This plate is the backbone of a small four-wheel robot car: the drives hang under it, and the user's electronics stand on it. Measured from its centre, x along the car and y across, each of four drive brackets needs M3 screws at (±42, ±33.1), (±36.5, ±28) and (±47.5, ±28) mm, and four posts for a second deck need M2.5 screws at (28, ±33) and (56, ±33). Users must also be able to fix boards of many hole spacings with M2.5 or M3 screws, without drilling. It carries 5 N at its middle, indoors. The tyres' inner faces stand at y = ±66.5, and the plate may not reach past the wheels at x = ±96.5. 10,000 are needed a year.

Every given screw point falls on one of a set of lines 14 mm apart, so I build the whole plate on a 14 mm grid, 10 by 8 cells: 140 x 112 mm. A slot of 3.1 x 7 mm lies on each line between two cells, 142 in all. It passes M3 and lets a screw shift 3.9 mm to meet a board.

So many openings call for injection moulding, in ABS. The plate is 4 mm thick, with pockets 0.9 deep on both faces that leave 2.2 mm. The lands between pockets are 6.6 mm wide, so a 5.5 mm screw head sits flat. Between bracket rows 84 mm apart, 5 N bends the plate about 0.12 mm. Edges and slots have 1 degree of draft, all one way, so the plate leaves a plain two-plate mould. Four round dimples mark crossings on one face.

The part in CadQuery (millimetres):

```python
"""Lower deck, drawn upside down: z = 0 is its upper face in the car, and the dimpled face is its underside."""

from math import radians, tan
import cadquery as cq

DRAFT = 1  # degrees, on moulded walls
GRID = 14
DECK_ROWS = 8
LOWER_COLUMNS = 10
DECK_T, DECK_CORNER, DECK_EDGE = 4, 5, 0.3
SLOT_L, SLOT_W = 7, 3.1
POCKET, POCKET_CORNER, POCKET_DEPTH, POCKET_SLOPE = 7.4, 1.3, 0.9, 35
DIMPLE_D, DIMPLE_DEPTH, DIMPLE_AT = 3.4, 0.5, 2 * GRID


def level(z, way=1):
    """The plane at height z, facing up (1) or down (-1)."""
    return cq.Workplane(cq.Plane(origin=(0, 0, z), xDir=(1, 0, 0), normal=(0, 0, way)))


def lean(height, angle=DRAFT):
    """How far a drafted wall leans over that height."""
    return height * tan(radians(angle))


def both_sides(x, y):
    return (x, y), (x, -y)


def rounded(length, width, corner):
    return cq.Sketch().rect(length, width).vertices().fillet(corner)


columns = LOWER_COLUMNS
dimples = both_sides(-DIMPLE_AT, DIMPLE_AT) + both_sides(DIMPLE_AT, DIMPLE_AT)
slot_size = SLOT_L + 2 * lean(DECK_T), SLOT_W + 2 * lean(DECK_T)

plate = (
    level(DECK_T, -1)
    .placeSketch(rounded(columns * GRID, DECK_ROWS * GRID, DECK_CORNER))
    .extrude(DECK_T, taper=DRAFT)
    .faces("<Z or >Z")
    .edges()
    .chamfer(DECK_EDGE)
)
plate = (
    plate.copyWorkplane(level(DECK_T, -1))
    .pushPoints(dimples)
    .circle(DIMPLE_D / 2)
    .cutBlind(DIMPLE_DEPTH, taper=45)
)
plate = (
    plate.copyWorkplane(level(0))
    .rarray(GRID, GRID, columns, DECK_ROWS - 1)
    .slot2D(*slot_size)
    .cutBlind(DECK_T, taper=DRAFT)
)
plate = (
    plate.copyWorkplane(level(0))
    .rarray(GRID, GRID, columns - 1, DECK_ROWS)
    .slot2D(*slot_size, angle=90)
    .cutBlind(DECK_T, taper=DRAFT)
)
for face in (level(0), level(DECK_T, -1)):
    pocket = (
        face.placeSketch(rounded(POCKET, POCKET, POCKET_CORNER))
        .extrude(POCKET_DEPTH, taper=POCKET_SLOPE)
        .val()
    )
    pockets = level(0).rarray(GRID, GRID, columns, DECK_ROWS).eachpoint(lambda loc: pocket.moved(loc))
    plate = plate.cut(pockets)

result = plate
```
